On the motor end of a ball screw, a lock nut clamps the inner rings of a bearing pair, and this piece carries its force past a circuit board that surrounds the shaft. Counting from the outer face of the inner rings, which measure 12 × 17.1 mm, the board lies from 5.5 to 7.1 mm with a 21.5 mm hole, while the shaft's 12 mm journal ends at 16.5 mm and bears an M12 × 1 thread from 6 mm on. The lock nut is 21 mm across and 8 mm long and needs its full thread; the screw pulls with up to 2,160 N, and 900 pieces a year are wanted.

Length is the real choice here. The nut should sit wholly beyond the board, so the spacer must be longer than 7.1 mm. To keep all 8 mm of the nut on the journal it may be at most 8.5 mm. I make it 8 mm.

Outside it measures 17 mm, just under the inner ring's 17.1 mm, so it can't touch the seals or outer ring, and it passes the board's hole with over 2 mm to spare. The 12.1 mm bore slides over the thread.

With 0.3 mm chamfers the end faces still have about 96 mm², so the screw's pull gives 2,160 / 96 = 22 MPa besides the nut's preload. C45 takes that easily and doesn't settle as a soft metal might.

A plain ring like this is turned from bar. Square, parallel ends matter most, as a skewed face would bend the shaft. Blackening protects it from rust in store.

The part in CadQuery (millimetres):

```python
"""Spacer."""

import cadquery as cq

RING_EDGE = 0.3
SPACER_D, SPACER_BORE, SPACER_L = 17, 12.1, 8

result = (
    cq.Workplane("XY")
    .circle(SPACER_D / 2)
    .extrude(SPACER_L)
    .edges("%CIRCLE")
    .chamfer(RING_EDGE)
    .faces(">Z")
    .workplane()
    .hole(SPACER_BORE)
)
```
